- Two of these hold a pair of battery packs down on the deck of a small electric sweeper.
- Datum: the deck's upper face, on the vehicle's middle line.
- Packs: side by side, 520.2 mm wide together, tops at 169.5 mm, edges rounded to 5 mm. Together they weigh 76 kg. A tray stops them fore and aft, but not sideways.
- Self-adhesive foam pads lie between strap and packs: 28 x 200 mm, 6 mm thick, to be squeezed to 4.
- Threads in the deck: M6, 284 mm to each side.
- Cable plugs start 47 mm ahead of the front strap's middle line.
- Load: 0.27 g sideways from cornering on a slope. The straps stand 62 mm behind and 128 mm ahead of the packs' middle, so the rear one takes about 136 N and the front one 66 N.
- Damp, some road dust.
- Yearly need: 200.

Something must press on the tops and also stop the packs sideways. A top-hat strap over both does that with two screws. It is cut by laser from 3 mm S235, bent four times and zinc plated.

Inside it is 521.8 mm wide, 0.8 mm clear of the packs on each side, so it drops on without force. The underside stands at 173.5 mm: 169.5 plus 4 mm of squeezed foam. The inner bend radius is 3 mm, less than the packs' 5, so the corners don't touch.

The strap is 40 mm wide, which covers the pads and stays 27 mm from the plugs. Its feet reach 38 mm out, with 6.6 mm holes at 284 mm.

If one leg of the rear strap takes the whole 136 N at mid-height, its foot sees 11.6 N m. At the screw hole 33.4 mm of width remain, so the stress is 231 MPa, only just below the yield of 235, with no credit for friction or for what the top carries over to the other leg.

The part in FreeCAD (millimetres):

```python
"""Battery strap."""

import FreeCAD as App
import Part
from FreeCAD import Vector

SIDES = (1, -1)  # left, right
STRAP_GAP = 4
BATTERY = (455, 260, 168)


def bend_radius(t):
    return t if t < 6 else 8


def hat(half, high, foot, t):
    """A top-hat section, half wide and high inside, standing on z = 0."""
    right = [
        (half, high), (half, 0), (half + foot, 0),
        (half + foot, t), (half + t, t), (half + t, high + t),
    ]
    points = [Vector(0, y, z) for y, z in right]
    points += [Vector(0, -y, z) for y, z in reversed(right)]
    return Part.Face(Part.makePolygon(points + points[:1]))


def edges_at(shape, corners):
    """The edges along x through corners (y, z), on both sides."""
    places = [Vector(0, s * y, z) for y, z in corners for s in SIDES]
    return [e for e in shape.Edges
            if any((e.CenterOfMass - p).Length < 1e-3 for p in places)]


half = BATTERY[1] + 0.9
high = BATTERY[2] + 1.5 + STRAP_GAP
foot = 38
t = 3
width = 40
reach = 284
d = 6.6

section = hat(half, high, foot, t)
section.translate(Vector(-width / 2, 0, 0))
part = section.extrude(Vector(width, 0, 0))

# inside and outside of the bends
inner = [(half, high), (half + t, t)]
outer = [(half, 0), (half + t, high + t)]
part = part.makeFillet(bend_radius(t), edges_at(part, inner))
part = part.makeFillet(bend_radius(t) + t, edges_at(part, outer))

for s in SIDES:
    part = part.cut(Part.makeCylinder(d / 2, t + 2, Vector(0, s * reach, -1)))

result = part
Part.show(result)
```
